Two fans air the inside of a lathe's bed through a narrow panel beside the chip door. Points are x/z from the machine's left end and the floor; y runs back from its front; in mm.
- Fans 120 square, 38 deep, behind the panel at 1412/489 and 1412/344, bore 114. A filter lies in front of each; two M4 screws at −52.5/−52.5 and +52.5/+52.5 from its centre hold both.
- Two standoffs from the bed end at y −16, threaded M6, at 1405/731 and 1510/245.
- Chip door on the left: ends at x 1289; its profile in y/z is 0/791, −18/764, −18/230, 56/85, and the panel should continue it.
- Base panel on the right: face y 60, from x 1520 on.
- Deck's underside z 794.
- A coolant hose of 16 crosses the left edge at y 50, z 700, and stays when the panel comes off forward.
- Room: x 1291–1545.
- 300 a year.

The panel should look like a piece of the chip door, so it takes over the door's profile, with the same bends at z 764 and 230. It is 2 mm DC01, laser cut, bent and painted.

It is 245 wide, which leaves 6 mm to the door. Both sides are bent back by 74 mm between z 234 and 760. On the right this closes the step to the base panel down to z 234, and stops 4 mm in front of it. On the left it hides the inside when the door is open.

Below z 234, where the sheet slants back, both ends are open, over 70 mm deep at the top: the right one always, the left one when the door is open. A hand fits through, and without a guard it would reach the lower fan's blades, about 100 mm away. Longer flanges would close the ends, but not the way in under the foot. So before the panel is made, each fan must get a wire finger guard of 120 on its back, held by two M4 x 10 screws from behind, in the same corner threads as the filter's screws. The fans' designer is asked for them; the model still lacks these guards. The panel needs no further holes for them, and the guards come off with the fans.

Holes of 114 match the fans' bores, so the sheet takes nothing from the air's way. Fans and filters are screwed to the panel and come off with it.

The hose crosses the left flange in a notch 40 high that is open at the rear. With a closed hole the hose would have to be pulled out first. Two M6 screws, at opposite ends of the panel, hold it on the standoffs.

CAD program (CadQuery, mm):

```python
"""Grille panel."""

import math
import cadquery as cq

SHEET = 2
SKIRT_Z = 85
CHIP_DOOR_X, GRILLE_PANEL_X = 1285, 1540
APRON_SECTION = [(0, 791), (-18, 764), (-18, 230), (56, SKIRT_Z)]
GRILLES = [(1412, 489), (1412, 344)]
CLEARANCE = {4: 4.5, 6: 6.6}

GRILLE_PANEL_SCREWS = [(1405, 731), (1510, 245)]
FAN_SCREWS = [(x + s, z + s) for x, z in GRILLES for s in (-52.5, 52.5)]

x0 = CHIP_DOOR_X + 10

# Apron: the section's inner face, square to the sheet at both ends
top = math.atan2(18, 791 - 764)
skirt = math.atan2(56 + 18, 230 - SKIRT_Z)
inner = [
    (SHEET * math.cos(top), 791 - SHEET * math.sin(top)),
    (-18 + SHEET, 764 - SHEET * math.tan(top / 2)),
    (-18 + SHEET, 230 + SHEET * math.tan(skirt / 2)),
    (56 + SHEET * math.cos(skirt), SKIRT_Z + SHEET * math.sin(skirt)),
]
apron = (
    cq.Workplane("YZ", origin=(x0 + 4, 0, 0))
    .polyline(APRON_SECTION + inner[::-1])
    .close()
    .extrude(GRILLE_PANEL_X - 4 - (x0 + 4))
    .edges("|X and <Y")
    .fillet(2 * SHEET)
    .edges("|X")
    .filter(lambda e: abs(e.Center().y - (-18 + SHEET)) < 0.01)
    .fillet(SHEET)
)

# Front with its two side flanges
width = GRILLE_PANEL_X - x0
hollow = (
    cq.Workplane("XY", origin=(x0 + SHEET, -18 + SHEET, 234))
    .box(width - 2 * SHEET, 74 - SHEET, 760 - 234, centered=False)
    .edges("|Z and <Y")
    .fillet(SHEET)
)
flanges = (
    cq.Workplane("XY", origin=(x0, -18, 234))
    .box(width, 74, 760 - 234, centered=False)
    .edges("|Z and <Y")
    .fillet(2 * SHEET)
    .cut(hollow)
)

# Openings through the front
front = cq.Workplane("XZ", origin=(0, -18 + SHEET, 0))
grilles = front.pushPoints(GRILLES).circle(114 / 2).extrude(SHEET)
panel_holes = front.pushPoints(GRILLE_PANEL_SCREWS).circle(CLEARANCE[6] / 2).extrude(SHEET)
fan_holes = front.pushPoints(FAN_SCREWS).circle(CLEARANCE[4] / 2).extrude(SHEET)

# the coolant hose passes
hose = (
    cq.Workplane("XY", origin=(x0 - SHEET, 34, 680))
    .box(2 * SHEET, 70 - 34, 720 - 680, centered=False)
    .edges("|X")
    .fillet(6)
)

result = (
    apron.union(flanges)
    .cut(grilles)
    .cut(panel_holes)
    .cut(fan_holes)
    .cut(hose)
)
```
